This beam, 65 mm wide and 1,795 mm long between its end blocks, carries a linear module's rail and hangs from a frame on 20-series slot nuts (slot 6) in two rows 30 mm apart; 300 are needed a year. Measured down from its mounting face, a 15 mm wide, 12.5 mm high rail with thirty M4 screws at 60 mm pitch seats at 27 mm, a 25 mm wide belt returns above it with its tooth tips at 20.1 mm and sags up to 1.7 mm, and the carriage's table passes at 61 mm, joined by a 33 mm neck to runner blocks 34 mm wide and belt jaws 38 mm wide inside. The end pieces use four M5 screws (21.5 mm either side at 11 mm down, 26 mm at 36.5 mm) and two 3 mm dowels (27.5 mm at 17 mm), a magnetic dust band 44 mm wide closes the underside, and the carriage may pull 3,500 N down or 1,400 N sideways. Each side has two more such slots, 25 and 48 mm down, for sensors, plugs and leads. Measured from the motor's end, an M4 earth screw goes into the motor's side at 20 mm, 36.5 mm down; a 4 mm tube presses in across the beam at 1,246 mm, 12 mm down, and takes a sensor's lead over the belt; and two 12 mm holes in the mounting face, at 1,237.5 and 1,297.5 mm, let the belt be seen.

The same section is needed over 1.8 m, with a closed channel inside, so it is extruded in 6063-T6 and anodised; 300 beams use about 540 m a year, enough for an own die.

The section is 65 x 60 mm, which leaves 1 mm to the table. Its mouth is 36 mm wide, 1.5 mm clear of the neck on each side. The belt's channel has its floor at 21.9 mm, 1.8 mm under the teeth, so the sag just clears. Between that floor and the rail's seat lie 5.1 mm of metal, and the M4 threads go right through it.

An extruded face is not straight enough for a rail, so the seat is milled between two ribs, 15.1 mm apart. The M5 ports are extruded at 4.2 mm, ready for tapping. Shallow grooves beside the mouth hold magnet strips for the band.

The model, in CadQuery:

```python
"""Body: z = 0 is the mounting face, x = 0 the motor's end, and +y the motor's side."""

import cadquery as cq

BODY_L, BODY_W, BODY_H, BODY_R = 1795, 65, 60, 4
SIDE = BODY_W / 2
EDGE_R = 0.4
SLOT_OPEN, SLOT_LIP, SLOT_W, SLOT_DEEP, SLOT_FLANK = 6.2, 1.8, 11, 6.1, 2.5  # 20-series T-slot, slot 6
BASE_SLOT_Y = 15
UPPER_SLOT_Z, LOWER_SLOT_Z = -25, -48
GROOVE_Z, GROOVE_W, GROOVE_DEEP = -12, 4, 5
SEAT_Z, SEAT_W, SEAT_DEEP, SEAT_STOCK = -27, 15.1, 2.5, 0.5  # the rail's seat, milled between two ribs
ROOF_Z, RIB_Z, RIB_INSIDE = SEAT_Z - SEAT_STOCK, SEAT_Z - SEAT_DEEP, SEAT_W / 2 - SEAT_STOCK
FLOOR_Z = -21.9  # of the belt's return channel, 1.8 below the teeth, which sag 0.9, or 1.7 at peak force; the rail's threads run through to it
RETURN_CHANNEL = [(0, -4.4), (7.5, -4.4), (11.1, -8), (15, -8), (15, FLOOR_Z), (0, FLOOR_Z)]  # half
SIDE_VOID = [(17, -16), (24.5, -16), (24.5, -25.5), (17, -25.5)]
MOUTH_W = 36  # the carriage's slot
CAVITY = [(0, ROOF_Z), (RIB_INSIDE, ROOF_Z), (RIB_INSIDE, RIB_Z), (11, RIB_Z), (13, ROOF_Z), (24.5, ROOF_Z), (24.5, -30), (21.5, -33), (21.5, -40), (24.5, -43), (24.5, -48.5),
          (MOUTH_W / 2, -55.5), (MOUTH_W / 2, -BODY_H), (0, -BODY_H)]  # half
UPPER_PORT, LOWER_PORT = (21.5, -11), (26, -36.5)  # screw ports for M5
PORTS = [(side * y, z) for y, z in (UPPER_PORT, LOWER_PORT) for side in (-1, 1)]
PORT_D, PORT_SLIT, PORT_THREAD = 4.2, 2, 14
DOWELS = [(-27.5, -17), (27.5, -17)]  # they locate the end pieces
DOWEL_D = 3
DOWEL_HOLE = 7
DOWEL_TIGHT = DOWEL_D - 0.02
MAGNET_Y, MAGNET_W, MAGNET_T = 20.8, 3, 1.5  # magnet strips above the band
RAIL_PITCH = 60
RAIL_SCREWS = 30
RAIL_HOLES = [(k - (RAIL_SCREWS - 1) / 2) * RAIL_PITCH for k in range(RAIL_SCREWS)]
COLLAR_X = 1328
HATCH_L = 120
HATCH_X = COLLAR_X - HATCH_L / 2 - 0.5
SIGHT_HOLES, SIGHT_D = (HATCH_X - 30, HATCH_X + 30), 12  # they show the wear and tracking of the belt's return run
CROSSING_X = 1246
CROSSING_D = 3.9
EARTH_X = 20
EARTH_THREAD = 11


def both_sides(half):
    """A whole outline from a half that starts and ends on the middle line."""
    return half[1:-1] + [(-y, z) for y, z in half[-2:0:-1]]


def slot_outlines():
    """The six slots in the section."""
    t_slot = both_sides([(0, 0), (SLOT_OPEN / 2, 0), (SLOT_OPEN / 2, SLOT_LIP), (SLOT_W / 2, SLOT_LIP), (SLOT_W / 2, SLOT_DEEP - SLOT_FLANK), (SLOT_W / 2 - SLOT_FLANK, SLOT_DEEP), (0, SLOT_DEEP)])
    base = [[(side * BASE_SLOT_Y + across, -deep) for across, deep in t_slot] for side in (-1, 1)]
    flanks = [[(side * (SIDE - deep), z + across) for across, deep in t_slot] for side in (-1, 1) for z in (UPPER_SLOT_Z, LOWER_SLOT_Z)]
    return base + flanks


def at_corner(edge):
    """Whether a lengthwise edge is one of the body's four outer corners."""
    c = edge.Center()
    return abs(c.y) > SIDE - 0.01 and (c.z > -0.01 or c.z < 0.01 - BODY_H)


def profile():
    """The extruded body, before machining."""
    bar = cq.Workplane("XY").box(BODY_L, BODY_W, BODY_H, centered=(False, True, False)).translate((0, 0, -BODY_H))
    voids = [both_sides(RETURN_CHANNEL), both_sides(CAVITY)] + [[(side * y, z) for y, z in SIDE_VOID] for side in (-1, 1)]
    for points in slot_outlines() + voids:
        bar = bar.cut(cq.Workplane("YZ").polyline(points).close().extrude(BODY_L))
    bar = bar.cut(
        cq.Workplane("YZ")
        .pushPoints([(-SIDE, GROOVE_Z), (SIDE, GROOVE_Z)])
        .rect(2 * GROOVE_DEEP, GROOVE_W)
        .extrude(BODY_L)
    )
    bar = bar.edges("|X").filter(lambda e: not at_corner(e)).fillet(EDGE_R)
    bar = bar.edges("|X").filter(at_corner).fillet(BODY_R)
    bar = bar.cut(
        cq.Workplane("YZ")
        .pushPoints([(-MAGNET_Y, -BODY_H), (MAGNET_Y, -BODY_H)])
        .rect(MAGNET_W + 0.2, 2 * MAGNET_T)
        .extrude(BODY_L)
    )
    bar = bar.cut(cq.Workplane("YZ").pushPoints(PORTS).circle(PORT_D / 2).extrude(BODY_L))
    for side in (-1, 1):  # each port opens into the room beside it
        bar = bar.cut(cq.Workplane("YZ").center(side * UPPER_PORT[0], UPPER_PORT[1] - 3).rect(PORT_SLIT, 6).extrude(BODY_L))
        bar = bar.cut(cq.Workplane("YZ").center(side * (LOWER_PORT[0] - 3), LOWER_PORT[1]).rect(6, PORT_SLIT).extrude(BODY_L))
    return bar


body = profile()
body = body.cut(cq.Workplane("YZ").center(0, (SEAT_Z + RIB_Z) / 2).rect(SEAT_W, SEAT_DEEP).extrude(BODY_L))
body = body.cut(
    cq.Workplane("XY", origin=(BODY_L / 2, 0, SEAT_Z))
    .pushPoints([(x, 0) for x in RAIL_HOLES])
    .circle(4 / 2)
    .extrude(FLOOR_Z - SEAT_Z)
)
for x, inward in ((0, 1), (BODY_L, -1)):
    end = cq.Workplane("YZ", origin=(x, 0, 0))
    body = body.cut(end.pushPoints(PORTS).circle(5 / 2).extrude(inward * PORT_THREAD))
    body = body.cut(end.pushPoints(DOWELS).circle(DOWEL_TIGHT / 2).extrude(inward * DOWEL_HOLE))
body = body.cut(cq.Workplane("XZ").moveTo(CROSSING_X, GROOVE_Z).circle(CROSSING_D / 2).extrude(SIDE, both=True))
body = body.cut(cq.Workplane("XY").pushPoints([(x, 0) for x in SIGHT_HOLES]).circle(SIGHT_D / 2).extrude(-6))
body = body.cut(
    cq.Workplane("XZ", origin=(0, SIDE, 0))
    .moveTo(EARTH_X, LOWER_PORT[1])
    .circle(4 / 2)
    .extrude(EARTH_THREAD)
)

result = body
```
